- The moving iron of a small trip solenoid. When the coil fires, it drives a plastic striker down onto a latch.
- Runs in a plastic tube of 5.26 mm bore. Heights from the top of the fixed iron core: closed end of the tube at 15.9 mm, upper yoke plate from 10.8 to 11.8 mm.
- Stroke 4.2 mm, from the closed end down to the core.
- Striker stem: 1.6 mm, barbed, enters from below on the axis and must not work loose.
- Return spring round the stem: 2.6 mm outside, 2.2 inside; 0.5 N at rest, 1 N at the end.
- Coil: 600 to 1,000 ampere-turns in one use, about 3,300 for 20 ms in the other.
- Must still run freely after years idle between -25 and 40 °C.
- 400,000 a year.

Soft low-carbon steel carries the flux and heads well, and at 400,000 a year heading wastes almost no metal. So the plunger is a plain cylinder with one blind hole and no undercuts.

Its diameter is 5.05 mm. That leaves 0.2 mm of play in the tube: enough to run freely with a thin zinc coat, while most of the bore is still filled with iron. The length is 11.7 mm, the tube's 15.9 less the stroke. At the bottom its upper end stands at 11.7 mm, still inside the upper yoke plate, so the flux has a short way across throughout the stroke.

The hole is 1.55 mm wide and 4 mm deep, so the 1.6 mm barbed stem is a press fit. The flat face round it is the spring's seat. Both outer edges are rounded by 0.3 mm so that they don't scrape the tube.

CAD program (OpenSCAD, mm):

```openscad
// Plunger.

$fn = 96;

PLUNGER_D = 5.05;
PLUNGER_L = 11.7;
PLUNGER_HOLE = 4;
STRIKER_D = 1.6;

hole_r = STRIKER_D / 2 - 0.025;
edge_r = 0.3;

// Points of a quarter circle, counterclockwise from the angle start.
function quarter(centre, r, start, steps = 24) =
    [for (i = [0 : steps])
        let (a = start + 90 * i / steps)
        centre + r * [cos(a), sin(a)]];

// Half section in (radius, z).
PLUNGER_SECTION = concat(
    [[0, PLUNGER_HOLE], [hole_r, PLUNGER_HOLE], [hole_r, 0]],
    quarter([PLUNGER_D / 2 - edge_r, edge_r], edge_r, -90),
    quarter([PLUNGER_D / 2 - edge_r, PLUNGER_L - edge_r], edge_r, 0),
    [[0, PLUNGER_L]]
);

module plunger() {
    rotate_extrude()
        polygon(PLUNGER_SECTION);
}

plunger();
```
